The stem carries a gripper's hand below its coupling and is pulled out to change hands. Datum: the coupling's lower face, z upward.
- Coupling: socket 36 mm across and 12.5 deep, with an M3 screw head hanging 3 mm from its floor. A groove in the floor, 6 mm wide and 2 deep at 14.74 mm mean radius, stops for about 27° around 90°. There, at 15 mm radius, is a radial slot 3.1 mm wide for a 3 mm pin.
- Two M8 screws with 90° cone points (2 mm tips) enter at 0° and 180°, at z = 8, tightened to 3 N m. They must draw the stem up, and either one alone must keep it in.
- Yoke: face at z = -48.5, with a 16 mm bore, four M4 screws on a 30 mm circle at 45° to the axes, entering 5.5 mm, and a 3 mm dowel at 14 mm radius and 90°, 3 mm proud.
- Load: a 100 N sideways knock at z = -91.
- Low mass; 500 a year.

The cone points press hard on small seats, so I choose 7075-T6, turned from bar, with flats and holes milled afterwards.

The head is 35.96 mm across but touches the socket only on a 2 mm land below and a 1 mm land above. The relief between them stops it wedging when it starts tilted. A 2 mm nose leads it in and leaves 2.75 mm of metal above the dimples.

The dimples sit at z = 7.75, 0.25 mm below the screws, so the cones push upward. They lie on flats 34 mm apart, which leaves any burr room before the socket's wall: 1 mm above and below each dimple, and 0.64 mm at its sides.

The shaft is 15 mm with an 8 mm bore and R5 blends. The knock bends its top plain section with 100 N × 84.5 mm, and over 304 mm³ that is 28 MPa.

The foot is 40 mm across and 6 thick, deep enough for the M4 threads. A 15.96 mm pilot centres the yoke, and a 3.04 mm radial slot takes the dowel, so the two don't fight.

CAD program (FreeCAD, mm):

```python
"""Stem."""

import FreeCAD as App
import Part
from FreeCAD import Vector
from math import cos, radians, sin, tan

EDGE = 0.3  # edge break
LEAD = 0.5  # lead-in chamfer
FIT = 0.04  # taken off a pilot's diameter
M4 = 4
SOCKET_D = 36
LOCK_HEIGHT = 8
LOCK_SIDES = (0, 180)  # two opposed cones draw the collar up evenly, and either one alone keeps the tool in
CLOCK_PIN_R = 15
PIN_SLOT_L = 3.8  # radial, so that a pin only clocks and the pilot alone centres
PIN_PRESS_D = 2.98
HEAD_H, HEAD_POCKET_D, HEAD_POCKET_DEPTH = 12, 24, 10.5
TOP_LAND, LOW_LAND, RELIEF_RAMP = 1, 2, 1  # the head fits on two lands and is relieved between them, so it cannot wedge
NOSE_H, NOSE_GAP = 2, 16  # a rim on the head that leads it in and backs the dimples; it is cut away at the clocking pin
LOCK_AF = 34  # a flat under each dimple keeps a burr off the socket's wall
DIMPLE_D, DIMPLE_PILOT_D, DIMPLE_DEPTH = 7, 2, 3
DIMPLE_DROP = 0.25  # each lock cone bears on its dimple's upper side and draws the stem up
HEAD_D = SOCKET_D - FIT
NOSE_D, NOSE_TOP = HEAD_D - 2 * LEAD, HEAD_H + NOSE_H
COLLAR_D, COLLAR_H = 40, 1.5
SHAFT_D, SHAFT_L, SHAFT_BLEND = 15, 41, 5
SHAFT_BORE_D, SHAFT_BORE_DEPTH = 8, 54  # lightening bore from the top of the nose
FOOT_D, FOOT_H, FOOT_AF = 40, 6, 36
FOOT_PCD, FOOT_SCREW_ANGLES = 30, (45, 135, 225, 315)
PILOT_D, PILOT_H = 16, 4
FOOT_DOWEL_R, FOOT_SLOT_W = 14, 3.04  # a dowel in the yoke clocks the hand on the foot, one way only
STEM_L = COLLAR_H + SHAFT_L + FOOT_H
DOWEL_ROOM = 3.8
X, Y, Z = Vector(1, 0, 0), Vector(0, 1, 0), Vector(0, 0, 1)


def polar(r, angle, z=0):
    return Vector(r * cos(radians(angle)), r * sin(radians(angle)), z)


CLOCK_PIN = Vector(0, CLOCK_PIN_R, HEAD_H)
FOOT_SCREWS = [polar(FOOT_PCD / 2, a, -STEM_L) for a in FOOT_SCREW_ANGLES]
FOOT_DOWEL = Vector(0, FOOT_DOWEL_R, -STEM_L)
RELIEF = [  # radius and height, from the head's top land to its low one
    (HEAD_D / 2, HEAD_H - LEAD - TOP_LAND), (NOSE_D / 2, HEAD_H - LEAD - TOP_LAND - RELIEF_RAMP),
    (NOSE_D / 2, LOW_LAND + RELIEF_RAMP), (HEAD_D / 2, LOW_LAND)]


def turned(*corners):
    """A half section from (radius, z) corners, revolved about Z."""
    points = [Vector(r, 0, z) for r, z in corners]
    half = Part.Face(Part.makePolygon(points + points[:1]))
    return half.revolve(Vector(0, 0, 0), Z, 360)


def drilled(d, depth, mouth=0):
    """What a 118 degree drill takes out below z = 0, with a 90 degree chamfer out to the mouth's diameter."""
    entry = [(mouth / 2, 0), (d / 2, (d - mouth) / 2)] if mouth else [(d / 2, 0)]
    return turned((0, 0), *entry, (d / 2, -depth), (0, -depth - d / 2 * tan(radians(31))))


def pin_slot(spot, width):
    r = width / 2
    side, reach = X * r, Y * (PIN_SLOT_L / 2 - r)
    a, b = spot + side + reach, spot - side + reach
    c, d = spot - side - reach, spot + side - reach
    outline = Part.Wire([
        Part.Arc(a, spot + reach + Y * r, b).toShape(),
        Part.LineSegment(b, c).toShape(),
        Part.Arc(c, spot - reach - Y * r, d).toShape(),
        Part.LineSegment(d, a).toShape()])
    return Part.Face(outline)


head, collar, shaft, foot, pilot = HEAD_D / 2, COLLAR_D / 2, SHAFT_D / 2, FOOT_D / 2, (PILOT_D - FIT) / 2
nose, pocket, floor, end = NOSE_D / 2, HEAD_POCKET_D / 2, HEAD_H - HEAD_POCKET_DEPTH, -STEM_L - PILOT_H
dimple, bore = drilled(DIMPLE_PILOT_D, DIMPLE_DEPTH, DIMPLE_D), drilled(SHAFT_BORE_D, SHAFT_BORE_DEPTH)

stem = turned(
    (0, floor), (pocket, floor), (pocket, NOSE_TOP), (nose - LEAD, NOSE_TOP), (nose, NOSE_TOP - LEAD), (nose, HEAD_H),
    (head, HEAD_H - LEAD), *RELIEF, (head, 0), (collar, 0), (collar, -COLLAR_H), (shaft, -COLLAR_H), (shaft, FOOT_H - STEM_L),
    (foot, FOOT_H - STEM_L), (foot, -STEM_L), (pilot, -STEM_L), (pilot, end + LEAD), (pilot - LEAD, end), (0, end))
shaft_ends = [e for e in stem.Edges if isinstance(e.Curve, Part.Circle) and abs(e.Curve.Radius - shaft) < 0.001]
stem = stem.makeFillet(SHAFT_BLEND, shaft_ends)

stem = stem.cut(bore.translated(Vector(0, 0, NOSE_TOP)))

stem = stem.cut(Part.makeBox(NOSE_GAP, NOSE_GAP, NOSE_H, CLOCK_PIN - Vector(NOSE_GAP / 2, NOSE_GAP / 2, 0)))
stem = stem.cut(drilled(PIN_PRESS_D, HEAD_H + COLLAR_H + 1, PIN_PRESS_D + 2 * EDGE).translated(CLOCK_PIN))

flat = Part.makeBox(SOCKET_D, 2 * SOCKET_D, NOSE_TOP, Vector(LOCK_AF / 2, -SOCKET_D, LOW_LAND + RELIEF_RAMP))
dimple = dimple.rotated(Vector(0, 0, 0), Y, 90).translated(Vector(LOCK_AF / 2, 0, LOCK_HEIGHT - DIMPLE_DROP))
for side in LOCK_SIDES:
    stem = stem.cut(flat.rotated(Vector(0, 0, 0), Z, side))
    stem = stem.cut(dimple.rotated(Vector(0, 0, 0), Z, side))

around = Part.makeBox(2 * FOOT_D, 2 * FOOT_D, FOOT_H, Vector(-FOOT_D, -FOOT_D, -STEM_L))
square = Part.makeBox(FOOT_AF, FOOT_AF, FOOT_H, Vector(-FOOT_AF / 2, -FOOT_AF / 2, -STEM_L))
stem = stem.cut(around.cut(square))
for spot in FOOT_SCREWS:
    stem = stem.cut(Part.makeCylinder(M4 / 2, FOOT_H, spot))
stem = stem.cut(pin_slot(FOOT_DOWEL, FOOT_SLOT_W).extrude(Vector(0, 0, DOWEL_ROOM)))

result = stem.removeSplitter()
Part.show(result)
```
